A vacuum nozzle has a slot cut across its barrel, with a loose steel key lying in it. Something must cover the slot, keep air out and hold the key down, yet come off by hand for washing.

Measured forward from the shoulder where the barrel begins:
- Barrel: 3.0 mm diameter, 3.6 long, with a 0.1 mm root fillet. The shoulder is 3.4 mm in diameter.
- Slot: 0.6 to 1.4 mm, open to the inside, where the pressure is up to 90 kPa below atmosphere.
- Key: stands 0.05 mm above the barrel and needs at least 1 N to hold it down.
- The barrel wall is only 0.31 mm thick and guides a shaft with 0.015 mm of play, so it must not be squeezed out of size.
- A soft hose with a 4.0 mm bore is pushed over this area.
- A camera sees it, so it must be dark.

Yearly need: 3,000.

An elastic ring does all three jobs with no fastener. It is turned and parted off from black polyurethane tube, 4 mm outside with a 2.7 mm bore, so the bore needs no cutting beyond its lead-in.

On the 3.0 mm barrel it stretches 11%. With a stiffness of about 30 MPa and a 0.5 mm wall, it squeezes with roughly 30 x 0.11 x 0.5 / 1.5 = 1.1 MPa. That presses the key with about 2 N, is gentle on the thin barrel, and still lets the ring be pulled off by hand.

The length of 2.1 mm covers the slot with 0.6 mm behind it and 0.7 mm in front. The outside is turned to 3.7 mm, which grows to about 3.9 mm once stretched, so the hose still goes over it. The front edge is rounded to lead the hose on. A 0.15 mm chamfer in the rear of the bore starts the ring on the barrel and clears the root fillet.

CAD program (CadQuery, mm):

```python
"""Collar."""

import cadquery as cq

edge_break = 0.05
collar_d = 3.7
collar_length = 2.1
collar_round = 0.15
collar_bore = 2.7  # of 4 x 2.7 tube; stretched 11% on the barrel
collar_lead = 0.15

inner = cq.selectors.RadiusNthSelector(0)
outer = cq.selectors.RadiusNthSelector(-1)

collar = (
    cq.Workplane("XY")
    .circle(collar_d / 2)
    .circle(collar_bore / 2)
    .extrude(collar_length)
)
collar = collar.faces(">Z").edges(outer).fillet(collar_round)
collar = collar.faces("<Z").edges(outer).chamfer(edge_break)
collar = collar.faces("<Z").edges(inner).chamfer(collar_lead)

result = collar
```
